This is the first of four jaws, 90° apart, that a scroll moves together in a 100 mm chuck; 1,500 a year. It slides in a 15 mm slot that ribs narrow to 9 mm from 6 to 11.5 mm behind the chuck's face, and the scroll's spiral behind it has 6 mm pitch, ribs 2.8 mm wide with tops 16.1 mm and floor 19.1 mm behind the face, turns of 19 to 35 mm radius, and grooves centred 21, 27 and 33 mm from the axis with the jaws shut. It must hold bar from 5 to 36 mm outside and rings from 40 to 90 mm inside with 2 kN, keep two teeth in the spiral and stay within 65 mm of the axis over 17 mm of travel, and be told apart from the other three, which fit other points of the spiral.

The jaw slides and grips under load, so it is milled from 16MnCr5, case-hardened and ground.

It runs from 2 to 47 mm from the axis when shut, so at 17 mm of travel its end is at 64 mm, inside the limit. The nose has 45° bevels that meet those of its neighbours, which lets the jaws close to 4 mm. The bite is ground to a 12 mm bore.

For rings, steps rise toward the nose, 6, 12.5 and 19 mm above the chuck's face, with serrated risers 32.5 and 18.5 mm from the axis.

The body is 14.95 mm wide, with grooves for the ribs that leave an 8.5 mm neck. Six teeth, 2.95 mm thick, stand from 3 mm outward at 6 mm pitch. Their outer flanks have 19 mm radius and their inner flanks 35 mm, the spiral's tightest and widest turns, so contact stays off the corners. One dot on the back marks the jaw.

CAD program (CadQuery, mm):

```python
"""Jaw 1."""

from math import pi, sqrt
import cadquery as cq

PLAY = 0.05  # running fits; it comes off the shaft
GUIDE_W = 15
RIB_TOP = 6
RIB_BOTTOM = 11.5
DOT_D, DOT_PITCH, DOT_X = 1.6, 2.4, 43  # one to four dots pair each jaw with its slot
SCROLL_PITCH = 6
SPIRAL_R = 19.5
SPIRAL_START = 90
BITE, JAW_END = 2, 47
BITE_D, HOLLOW = 12, 0.4  # the bites are ground to this bore in the chuck, out of a flat nose
JAW_W, JAW_NECK, JAW_BACK = GUIDE_W - PLAY, 8.5, 15.8
STEP_HEIGHTS = (6, 12.5, 19)
RISERS = (32.5, 18.5)
BAND_W, BAND_DROP, TOP_EDGE, NOSE_EDGE = 4.5, 1, 0.8, 2
STEP_EDGE, STEP_EDGE_Y, RUN_OUT = 1, JAW_W / 2 + 0.3, 2.2  # side chamfers; they end short of the risers
SERRATION_W, SERRATION_DEPTH, SERRATION_PITCH, SERRATION_FOOT = 1, 0.7, 1.7, 0.2
JAW_TEETH, TOOTH_W, TOOTH_H = 6, 2.95, 3
TOOTH_OUTER_R, TOOTH_INNER_R = 19, 35  # the spiral's tightest and widest turns
TOOTH_SKEW = SCROLL_PITCH / (2 * pi)  # the spiral's centre of curvature lies so far aside
FIRST_TOOTH = SPIRAL_R - (2.5 + SPIRAL_START / 360) * SCROLL_PITCH


def dots(number):
    """Their places along a row."""
    return [(k - (number - 1) / 2) * DOT_PITCH for k in range(number)]


def jaw_plan():
    """From the nose outward and back: each bevel meets that of the next jaw."""
    side = [(BITE - HOLLOW, BITE - HOLLOW), (JAW_W / 2, JAW_W / 2), (JAW_END + 1, JAW_W / 2)]
    return [(x, -y) for x, y in side] + side[::-1]


def jaw_steps():
    """The steps' outline from the lowest up, as (x, z)."""
    edge = JAW_END
    outline = [(edge, -JAW_BACK), (edge, STEP_HEIGHTS[0] - BAND_DROP)]
    for riser, z, top in zip(RISERS, STEP_HEIGHTS, STEP_HEIGHTS[1:]):
        outline += [(edge - BAND_W, z), (riser, z)]
        for k in range(3):
            low, root = z + SERRATION_FOOT + k * SERRATION_PITCH, riser - SERRATION_DEPTH
            outline += [(riser, low), (root, low), (root, low + SERRATION_W), (riser, low + SERRATION_W)]
        outline.append((riser, top - BAND_DROP * (top < STEP_HEIGHTS[-1])))
        edge = riser
    return outline


def step_edges():
    """The chamfer at the side of each lower step: from x, to x, at z."""
    return [
        (sqrt((riser + RUN_OUT) ** 2 - STEP_EDGE_Y**2), JAW_END + RUN_OUT, z)
        for riser, z in zip(RISERS, STEP_HEIGHTS)
    ]


def jaw_blank():
    steps = (
        cq.Workplane("XZ")
        .polyline([*jaw_steps(), (0, STEP_HEIGHTS[-1]), (0, -JAW_BACK)])
        .close()
        .revolve(360, (0, 0), (0, 1))
        .rotate((0, 0, 0), (0, 0, 1), 180)
    )
    jaw = (
        cq.Workplane("XY", origin=(0, 0, -JAW_BACK))
        .polyline(jaw_plan())
        .close()
        .extrude(JAW_BACK + STEP_HEIGHTS[-1])
        .intersect(steps)
        .faces(">Z")
        .edges()
        .chamfer(TOP_EDGE)
    )
    slot_w = 2 * (STEP_EDGE + STEP_EDGE_Y) - JAW_W
    for start, end, z in step_edges():
        jaw = jaw.cut(
            cq.Workplane(cq.Plane((0, 0, z), (1, 0, 0), (0, 0, -1)))
            .pushPoints([((start + end) / 2, side * STEP_EDGE_Y) for side in (-1, 1)])
            .slot2D(end - start + slot_w, slot_w)
            .extrude(STEP_EDGE + 0.1, taper=45)
        )
    nose = (
        cq.Workplane("XY")
        .box(NOSE_EDGE * sqrt(2), JAW_W, 2 * NOSE_EDGE * sqrt(2))
        .rotate((0, 0, 0), (0, 1, 0), 45)
        .translate((BITE, 0, STEP_HEIGHTS[-1]))
    )
    grooves = (
        cq.Workplane("XY", origin=(0, 0, -(RIB_TOP + RIB_BOTTOM) / 2))
        .pushPoints([(0, side * (JAW_NECK + JAW_W) / 2) for side in (-1, 1)])
        .box(2 * JAW_END, JAW_W, RIB_BOTTOM - RIB_TOP + PLAY)
    )
    return jaw.cut(nose).cut(grooves)


def first_tooth(number):
    """Each jaw's teeth stand a quarter pitch further out than those of the one before."""
    return FIRST_TOOTH + (number - 1) * SCROLL_PITCH / 4


number = 1

back = cq.Workplane("XY", origin=(0, 0, -JAW_BACK))
tooth = (
    back.moveTo(TOOTH_W / 2 - TOOTH_OUTER_R, TOOTH_SKEW)
    .circle(TOOTH_OUTER_R)
    .extrude(-TOOTH_H)
    .cut(
        back.moveTo(-TOOTH_W / 2 - TOOTH_INNER_R, TOOTH_SKEW)
        .circle(TOOTH_INNER_R)
        .extrude(-TOOTH_H)
    )
)
tooth_plan = back.polyline(jaw_plan()).close().extrude(-TOOTH_H)

jaw = jaw_blank()
for k in range(JAW_TEETH):
    x = first_tooth(number) + k * SCROLL_PITCH
    jaw = jaw.union(tooth.translate((x, 0, 0)).intersect(tooth_plan))

jaw = jaw.cut(
    cq.Workplane("XY")
    .moveTo(BITE - BITE_D / 2, 0)
    .circle(BITE_D / 2)
    .extrude(2 * STEP_HEIGHTS[-1], both=True)
)
for y in dots(number):
    # The point of a spot drill
    dot = cq.Solid.makeCone(DOT_D / 2, 0, DOT_D / 2, cq.Vector(DOT_X, y, -JAW_BACK), cq.Vector(0, 0, 1))
    jaw = jaw.cut(cq.Workplane(obj=dot))

result = jaw
```
